One upright wall of a turning head that carries a lifting arm. Datum (0,0): the slew axis and the underside of the head's floor; x runs toward the arm, z up, in mm.

- Arm pivots: 38 mm rings at (-40,473) and (-40,348), about 13 kN each at worst.
- Floor, 25 thick, x ±110: M12 screws at x ±30 and ±90, 12 mm dowels at x ±60, all at z 12.5.
- Cylinder carrier, pushing up with 4.8 kN: M12 at x -392, -330 and -268, z 26 and 56; 12 mm dowels at (-368,41) and (-292,41).
- Tie bars, M12: (-388,548), (-78,586), (-388,105).
- Air tank, hung outside: M10 at x -348 and -152, z 220 and 360.
- Tube grommet, 40 mm hole: (-140,145).
- A 45 mm pin cap must pass at (-326,422).

Indoors, 120 a year.

Everything here lies in one plane, so a flat laser-cut plate does the job. The laser leaves the pivot and dowel holes 2 mm small. The pivot holes are then bored to 38 H7, because the rings slide in with only a few hundredths of play, which a laser can't hold in 10 mm plate. At 10 mm the worst pivot presses with 13,000 / (38 × 10) = 34 MPa, which is easy for S235, and the tank's M10 screws get a full diameter of thread.

The outline is 535 by 636 mm. It runs 8 mm below the floor, which leaves 20.5 mm from the lowest screws to the edge, one and a half hole diameters. The upper corners are rounded to 40 mm.

The M12 screws pass through 13.5 mm holes, so they cannot place anything. The dowels do that and carry the carrier's push. They sit tight in this plate, and their holes are reamed together with those of floor and carrier, because holes made apart would not line up. A 50 mm hole lets the pin cap through.

The model, in CadQuery:

```python
"""Receiver side, the wall that carries the air tank. It is drawn lying flat: y here is the head's z, and the outer face is on z = 0."""

import math
import cadquery as cq

LIFT = 12
CLEAR = {4: 4.5, 5: 5.5, 6: 6.6, 8: 9, 10: 11, 12: 13.5, 16: 17.5}
PRESSED = -0.02
DOWEL = 12
FLOOR_T = 25
SIDE_T = 10
SIDE_FOOT = -8  # leaves 1.5 hole diameters of plate under the floor's screws and dowels
SIDE_OUTLINE = [(110, SIDE_FOOT), (110, 500), (-110, 628), (-330, 628), (-425, 568), (-425, SIDE_FOOT)]
FLOOR_SCREWS_X, FLOOR_DOWELS_X = (-90, -30, 30, 90), (-60, 60)
PIVOT_X, PIVOT_Z, ARM_PITCH = -40, 473, 125
TRUNNION_X = -330
CARRIER_SCREWS = [(TRUNNION_X + x, z) for x in (-62, 0, 62) for z in (26, 56)]
CARRIER_DOWELS = [(TRUNNION_X + x, 41) for x in (-38, 38)]
TIE_BARS = [(-388, 548), (-78, 586), (-388, 105)]
PIN_ACCESS = 50
TUBE_WAY_D = 40
RECEIVER_WAY = (-140, 145)
RECEIVER_X, RECEIVER_Z = -250, 70
RECEIVER_FOOT_Z, RECEIVER_FOOT_SCREWS = 220, (196, 140)
SPACER_D = 38
TAIL_L, TAIL_RISE = PIVOT_X - TRUNNION_X, 10
TAIL_EYE = (-TAIL_L, TAIL_RISE)


def grid(w, h):
    return [(x, y) for x in (-w / 2, w / 2) for y in (-h / 2, h / 2)]


PIVOTS = [(PIVOT_X, PIVOT_Z), (PIVOT_X, PIVOT_Z - ARM_PITCH)]
lift = math.radians(LIFT)
TAIL_END = (
    PIVOT_X + TAIL_EYE[0] * math.cos(lift) - TAIL_EYE[1] * math.sin(lift),
    PIVOT_Z + TAIL_EYE[0] * math.sin(lift) + TAIL_EYE[1] * math.cos(lift),
)
SIDE_SCREWS = [*((x, FLOOR_T / 2) for x in FLOOR_SCREWS_X), *CARRIER_SCREWS, *TIE_BARS]
SIDE_DOWELS = [*((x, FLOOR_T / 2) for x in FLOOR_DOWELS_X), *CARRIER_DOWELS]
RECEIVER_SCREWS = [(RECEIVER_X + x, RECEIVER_Z + RECEIVER_FOOT_Z + z) for x, z in grid(*RECEIVER_FOOT_SCREWS)]
way = RECEIVER_WAY
taps = RECEIVER_SCREWS
m = 10

plate = (
    cq.Workplane("XY")
    .polyline(SIDE_OUTLINE)
    .close()
    .extrude(SIDE_T)
    .edges("|Z")
    .filter(lambda e: e.Center().y > 0)
    .fillet(40)
)

result = (
    plate.faces(">Z")
    .workplane(origin=(0, 0, 0))
    .pushPoints(PIVOTS)
    .hole(SPACER_D)
    .pushPoints(SIDE_SCREWS)
    .hole(CLEAR[12])
    .pushPoints(SIDE_DOWELS)
    .hole(DOWEL + PRESSED)
    .pushPoints([way])
    .hole(TUBE_WAY_D)
    .pushPoints([TAIL_END])
    .hole(PIN_ACCESS)
    .pushPoints(taps)
    .hole(m)
)
```
